A network plug clamps its cable between the cover and a separate lower support, with a flat release strip sliding underneath. Take the housing's floor as z = 0 and the plug's stop as y = 0, rear negative. The 5.2 mm screened cable runs at z = 4.8, where the cover's two ribs meet the support from y = −7 to −5.8 and −4.4 to −2.4. Two housing bosses, 3.2 mm square at the floor and tapering 1.5° a side, stand at x = ±4.9, y = −5.7, and must take a 90 N rearward pull. The strip, 6.4 × 0.4 mm, lies on the floor, steps up 0.8 at 30° to y = −0.35, and moves back 3 mm until its 8.2 mm wide shoulders stop at y = −2.5; a 1.8 mm spring lies in it at z = 0.2. A soft boot rests behind y = −7, its underside at z = 1.9. The room is 11.6 mm wide at the floor. Its rear wall, from y = −9 to −10, has a notch for the strip and the support's tail, 6.7 mm wide at z = 1.9. Yearly need: 200,000.

The support must grip above, leave a tunnel below and hand 90 N to the bosses. Plated zinc casting gives all three shapes from two die halves, parted on the top and on the boot's sill.

Four feet embrace the bosses with 0.05 of clearance, so a pull goes straight into them with no fastener. The 4.7 bore squeezes the 5.2 screen by a tenth, and a 5.3 groove between the ribs lets the braid swell and lock.

Underneath, a channel 6.7 wide leaves 0.15 above the strip. Its roof steps up towards the front, so the strip's own step has room at full stroke, and a shallow groove covers the spring. The front face is left standing beside the channel as the stop for the shoulders. Behind y = −7 the saddle drops to a sill at z = 1.9 that carries the boot clear of the moving strip.

The model, in OpenSCAD:

```openscad
// Cable saddle.

$fn = 96;

NOSE = 47.5;
REAR = -10;
EDGE_R = 0.4;
FIT = 0.05;
AXIS = 4.8;  // height of the cable, where the shells part
WALL = 0.8;
REAR_FLOOR = 0;
BOSS_DRAFT = 1.5;
CORE_DRAFT = 2;
RIVET_X = 5;
RIVET_Y = -5.7;
BOSS = 3.2;
PLAY = 0.1;
SLIDER_PLAY = 0.15;
CLAMP_D = 4.7;
GROOVE_D = 5.3;
CLAMP_RIBS = [[-7, -5.8], [-4.4, -2.4]];
SADDLE_W = 11.2;
SILL = 1.9;
SOLE_Y = -8.6;
SADDLE_Y0 = CLAMP_RIBS[0][0];
SADDLE_Y1 = CLAMP_RIBS[1][1];
SLIDER_W = 6.4;
SLIDER_T = 0.4;
JOG = 30;
JOG_Y = -0.35;
STROKE = 3;
LOW = REAR_FLOOR + SLIDER_T / 2;
HIGH = WALL + SLIDER_T / 2;
JOG_L = (HIGH - LOW) / tan(JOG);
GATE_W = SLIDER_W + 2 * PLAY;
TROUGH_D = 2;
eps = 0.01;

boss = BOSS / 2 + FIT - (AXIS - REAR_FLOOR) * tan(BOSS_DRAFT);  // from a boss's middle to the saddle, at the top

// A drafted block or pocket that narrows from z0 to z1.
module pad(width, y0, y1, z0, z1, draft = CORE_DRAFT, r = 0) {
    length = y1 - y0;
    height = abs(z1 - z0);
    inset = height * tan(draft);
    translate([0, (y0 + y1) / 2, z0])
        mirror([0, 0, z1 < z0 ? 1 : 0])
            if (r > 0)
                hull()
                    for (x = [-1, 1], y = [-1, 1])
                        translate([x * (width / 2 - r), y * (length / 2 - r), 0])
                            cylinder(h = height, r1 = r, r2 = r - inset);
            else
                linear_extrude(height, scale = [1 - 2 * inset / width, 1 - 2 * inset / length])
                    square([width, length], center = true);
}

// A round seat on the cable's axis.
module bore(d, y0, y1) {
    translate([0, y1, AXIS])
        rotate([90, 0, 0])
            cylinder(h = y1 - y0, d = d);
}

// The room over the saddle's sill, for the boot's neck and flange.
module boot_step() {
    pad(NOSE, -NOSE, SADDLE_Y0 + eps * tan(BOSS_DRAFT), AXIS + eps, SILL, BOSS_DRAFT);
}

// channel for the slider and its jog
module channel() {
    translate([0, JOG_Y - STROKE - 2 * PLAY, REAR_FLOOR + SLIDER_T + SLIDER_PLAY])
        rotate([90, 0, 90])
            linear_extrude(GATE_W + 2 * FIT, center = true)
                polygon([
                    [REAR, -1], [STROKE, -1], [STROKE, HIGH - LOW],
                    [0, HIGH - LOW], [-JOG_L, 0], [REAR, 0]
                ]);
}

module saddle() {
    difference() {
        union() {
            pad(2 * (RIVET_X - PLAY - boss), REAR, SADDLE_Y1 - 1, AXIS, REAR_FLOOR, BOSS_DRAFT);
            for (y = [[SOLE_Y, RIVET_Y - boss], [RIVET_Y + boss, SADDLE_Y1]])
                pad(SADDLE_W, y[0], y[1], AXIS, REAR_FLOOR, BOSS_DRAFT, r = EDGE_R);
        }
        boot_step();

        // half of the clamp, with a groove that the braid swells into
        bore(CLAMP_D, REAR, SADDLE_Y1 + eps);
        bore(GROOVE_D, CLAMP_RIBS[0][1], CLAMP_RIBS[1][0]);

        // channel for the slider and its jog, and the roof over its spring
        channel();
        pad(TROUGH_D + PLAY, REAR, SADDLE_Y1, REAR_FLOOR, LOW + TROUGH_D / 2);
    }
}

saddle();
```
